We need the top cover of a small ducted quadcopter, 20,000 a year. Datum: floor under the centre, nose at -y.

It fits between four round duct lips, radius 20.6 mm, centred at x and y ±27.58, tops at z 24.3. It screws down from below on three ears at (±24, 0) and (0, 24), z 21.4, each with a recess 3.15 mm across at its floor. The screws are 1.4 mm and enter 3.5 mm.

It carries a video transmitter, 1.3 g, by two screws at (±5.8, 1), with the board's top face at z 30.2. The transmitter's button, top at z 31.8, sits at (0, 2.6) and travels 0.25 mm. The pilot must work it from outside by finger.

A lens 9.6 mm across looks out at the nose, axis at z 15.8. Leads leave at the tail. A wire clip at (3.6, 24), top at z 23.7, must be kept shut. Total height is limited to 42 mm. Expect falls and wall hits.

This cover has to be light, take knocks and work a button. I choose a 1 mm shell in ABS, injection moulded.

Its edges follow the four lips at 20.8 mm radius, 0.2 mm clear of them. Nose and tail are open for lens and leads, and the wing tips are closed. The crown reaches about z 37.5.

For the button I cut a keyhole-shaped tongue into the crown with a 0.5 mm slit, so no separate key is needed. A pusher under it stops 0.3 mm above the button. It must move 0.55 mm at 9.1 mm from the root, which strains the skin by 1.0%.

Three 3 mm bosses drop into the ears' recesses, and two more hold the transmitter. A 1.6 mm peg ends 0.3 mm above the wire clip and closes its slot. All bosses point down, so the core pulls straight out.

CAD program (build123d, mm):

```python
"""Canopy. Its z = 0 lies at the tops of the duct lips, 24.3 above the floor; x and y are the craft's.

LIP_Z, EAR_Z, CLIP_TOP, VIDEO_Z and BUTTON_Z count from the floor, all other heights from the lips.
"""

import functools
import math
from bisect import bisect
from build123d import *

WHEELBASE = 78
HALF = WHEELBASE / 2 / math.sqrt(2)
DRAFT = 1
SHUT_OFF = 3  # draft where steel shuts on steel
LIP_Z = 24.3
EAR_AT = 24
EAR_Z = 21.4
CLIP_X = 3.6
CLIP_TOP = 23.7
SCREW_D = 1.4
PILOT_D = 1.1
PILOT_LEAD = 0.25
SPINE = [(-33, -1.3), (-28, 3.9), (-22, 8.2), (-12, 12.1), (-2, 13.2), (10, 10.9), (20, 6.4), (27.5, 1.7)]  # (y, height)
WING = [(7, 11.6), (14, 6.6), (21, 3.3), (27.5, 1.7)]  # (x, height)
NOSE_Y, TAIL_Y, WING_X, NOSE_W = -33, 27.5, 27.5, 12.6
SCALLOP_R, SHOULDER = 20.8, 3.2  # the edge round each duct, and how quickly the skin rises from it
EDGE_Z, RIM_Z, DROOP_Y, NOSE_EDGE_Z = 0.3, -0.4, -26.7, -5.9
SHELL = 1
KEY_Y, KEY_D, KEY_W, KEY_ROOT, KEY_SLIT, KEY_BLEND = 1, 5.6, 3.4, -6.5, 0.5, 1.5  # a finger bends this tongue, and its pusher works the channel button
BOSS_D, PUSHER_D, BUTTON_Y, CLIP_GAP = 3, 1.6, 2.6, 0.3
MODULE_T = 0.8
VIDEO_Z = 29.4
VIDEO_HOLES = 11.6
BUTTON_H = 1.6
BUTTON_GAP = 0.3
BUTTON_Z = VIDEO_Z + MODULE_T + BUTTON_H


def slope(degrees):
    return math.tan(math.radians(degrees))


EARS = [(EAR_AT, 0), (0, EAR_AT), (-EAR_AT, 0)]
VIDEO_SCREWS = [(VIDEO_HOLES / 2, KEY_Y), (-VIDEO_HOLES / 2, KEY_Y)]


def tapered(width, length, z0, z1, lean_x=DRAFT, lean_y=DRAFT, at=(0, 0)):
    """A block that is width x length at z1 and narrows toward z0."""
    shrink = 2 * abs(z1 - z0)
    small = Wire.make_rect(width - shrink * slope(lean_x), length - shrink * slope(lean_y), Plane((*at, z0)))
    return Solid.make_loft([small, Wire.make_rect(width, length, Plane((*at, z1)))], ruled=True)


def peg(d, z0, z1, lean=DRAFT):
    """A round post that is d across at z0 and narrows toward z1."""
    return Solid.make_cone(d / 2, d / 2 - abs(z1 - z0) * slope(lean), abs(z1 - z0), Plane((0, 0, z0), z_dir=(0, 0, z1 - z0)))


def pilot(x, y, mouth, end, lean=0):
    """The hole for a thread-forming screw, with its lead-in. A drafted one has its size halfway down."""
    depth = abs(end - mouth)
    flare = (depth - PILOT_LEAD) * slope(lean) / 2
    with BuildPart() as hole:
        with BuildSketch(Plane.XZ):
            Polygon((0, 0), (SCREW_D / 2 + 0.05, 0), (PILOT_D / 2 + flare, PILOT_LEAD), (PILOT_D / 2 - flare, depth), (0, depth), align=None)
        revolve()
    return Plane((x, y, mouth), z_dir=(0, 0, end - mouth)).location * hole.part


def through(rows):
    """A smooth curve through (place, height) rows, as a function of the place."""
    xs, zs = zip(*rows)
    steps = [b - a for a, b in zip(xs, xs[1:])]
    rates = [(b - a) / h for a, b, h in zip(zs, zs[1:], steps)]
    inner = [(p * k + q * h) / (h + k) for p, q, h, k in zip(rates, rates[1:], steps, steps[1:])]
    slopes = [2 * rates[0] - inner[0], *inner, 2 * rates[-1] - inner[-1]]

    def height(x):
        k = min(max(bisect(xs, x) - 1, 0), len(steps) - 1)
        h, t = steps[k], (x - xs[k]) / steps[k]
        return (1 + 2 * t) * (1 - t) ** 2 * zs[k] + t * (1 - t) ** 2 * h * slopes[k] + t * t * (3 - 2 * t) * zs[k + 1] + t * t * (t - 1) * h * slopes[k + 1]

    return height


spine = through(SPINE)
wing = through([*[(-x, z) for x, z in reversed(WING)], (0, spine(0)), *WING])


def fullness(x, y):
    """Nil on the four scallops, nearly one far from them. Ahead of the front rotors the edges close in to the nose."""
    closing = (HALF - SCALLOP_R - NOSE_W / 2) * (min(0, y + HALF) / (NOSE_Y + HALF)) ** 2
    gaps = [math.hypot(x - side * HALF, max(y, -HALF) - end * HALF) - SCALLOP_R - closing for side in (1, -1) for end in (1, -1)]
    return math.prod(gap / math.hypot(gap, SHOULDER) for gap in gaps)


def skin(x, y):
    """Height of the canopy's outside: the spine and the wings, blended, and drawn down to the scallops."""
    droop = max(0, (y - DROOP_Y - 3) / (NOSE_Y - DROOP_Y - 3))
    edge = EDGE_Z + (NOSE_EDGE_Z - RIM_Z) * droop ** 2
    across = (wing(x) - EDGE_Z) / (wing(0) - EDGE_Z) * fullness(x, y) * fullness(0, 0) / (fullness(x, 0) * fullness(0, y))
    return edge + (spine(y) - edge) * across


def ceiling(x, y):
    """Height of the canopy's inside, one wall under the skin."""
    return skin(x, y) - SHELL * math.hypot(1, (skin(x + 0.05, y) - skin(x - 0.05, y)) * 10, (skin(x, y + 0.05) - skin(x, y - 0.05)) * 10)


@functools.cache
def under(height):
    """All that lies under a surface, fitted through a grid of points across the craft."""
    across, along = range(-29, 30), range(-35, 31)
    sheet = Face.make_surface_from_array_of_points([[(x, y, height(x, y)) for x in across] for y in along], tol=0.01, min_deg=3, max_deg=3)
    return Solid.extrude(sheet, (0, 0, -45))


def under_rim(width):
    """All that lies under the canopy's rim, which is level and falls at the nose."""
    fall = (NOSE_EDGE_Z - RIM_Z) / (DROOP_Y - NOSE_Y)
    with BuildPart() as low:
        with BuildSketch(Plane.YZ):
            Polygon((width, RIM_Z), (DROOP_Y, RIM_Z), (NOSE_Y - 1, NOSE_EDGE_Z + fall), (-width, NOSE_EDGE_Z + fall), (-width, -20), (width, -20), align=None)
        extrude(amount=width, both=True)
    return low.part


@functools.cache
def canopy_outside():
    with BuildPart() as outside:
        with BuildSketch(Plane.XY.offset(-8)):
            Polygon((WING_X, TAIL_Y), (-WING_X, TAIL_Y), (-WING_X, -HALF), (SCALLOP_R - HALF, -HALF), (-NOSE_W / 2, NOSE_Y), (NOSE_W / 2, NOSE_Y), (HALF - SCALLOP_R, -HALF), (WING_X, -HALF), align=None)
            with GridLocations(2 * HALF, 2 * HALF, 2, 2):
                Circle(SCALLOP_R, mode=Mode.SUBTRACT)
        extrude(amount=25)
        add(under_rim(40), mode=Mode.SUBTRACT)
        add(under(skin), mode=Mode.INTERSECT)
    return outside.part


@functools.cache
def canopy_room():
    """The room under the shell: closed at the wing tips, open at nose and tail."""
    return under(ceiling) & tapered(2 * (WING_X - SHELL) + 0.2, TAIL_Y - NOSE_Y + 3.4, 15, -8, DRAFT, SHUT_OFF, (0, (NOSE_Y + TAIL_Y) / 2))


def keyhole(more):
    """The tongue's outline, grown by more: a round head blended into its neck."""
    with BuildSketch() as outline:
        with Locations((0, KEY_Y)):
            Circle(KEY_D / 2 + more)
            Rectangle(KEY_W + 2 * more, KEY_Y - KEY_ROOT, align=(Align.CENTER, Align.MAX))
        fillet(outline.vertices().group_by(Axis.Y)[1], KEY_BLEND - more)
    return outline.sketch


def key_slit():
    with BuildPart() as slit:
        with BuildSketch(Plane.XY.offset(9)):
            add(keyhole(KEY_SLIT))
            add(keyhole(0), mode=Mode.SUBTRACT)
        extrude(amount=6)
    return slit.part


def canopy_bosses():
    """Three bosses for the frame's screws, two for the transmitter's, the tongue's pusher and the peg that shuts the lead's clip. Each ends inside the shell."""
    bosses = []
    for places, d, z, bored in ((EARS, BOSS_D, EAR_Z, True), (VIDEO_SCREWS, BOSS_D, VIDEO_Z + MODULE_T, True),
                                ([(0, BUTTON_Y)], PUSHER_D, BUTTON_Z + BUTTON_GAP, False), ([(CLIP_X, EAR_AT)], PUSHER_D, CLIP_TOP + CLIP_GAP, False)):
        for x, y in places:
            low, top = z - LIP_Z, (skin(x, y) + ceiling(x, y)) / 2
            normal = (skin(x - 0.5, y) - skin(x + 0.5, y), skin(x, y - 0.5) - skin(x, y + 0.5), 1)
            with BuildPart() as boss:
                with Locations((x, y)):
                    add(peg(d, low, top + 2, -0.5))
                split(bisect_by=Plane((x, y, top - 0.1), z_dir=normal), keep=Keep.BOTTOM)
                if bored:
                    add(pilot(x, y, low, ceiling(x, y) - 0.2), mode=Mode.SUBTRACT)
            bosses.append(boss.part)
    return bosses


@functools.cache
def make_canopy():
    with BuildPart() as canopy:
        add(canopy_outside())
        add(key_slit(), mode=Mode.SUBTRACT)
        add(canopy_room(), mode=Mode.SUBTRACT)
        add(canopy_bosses())
    return canopy.part


result = make_canopy()
```
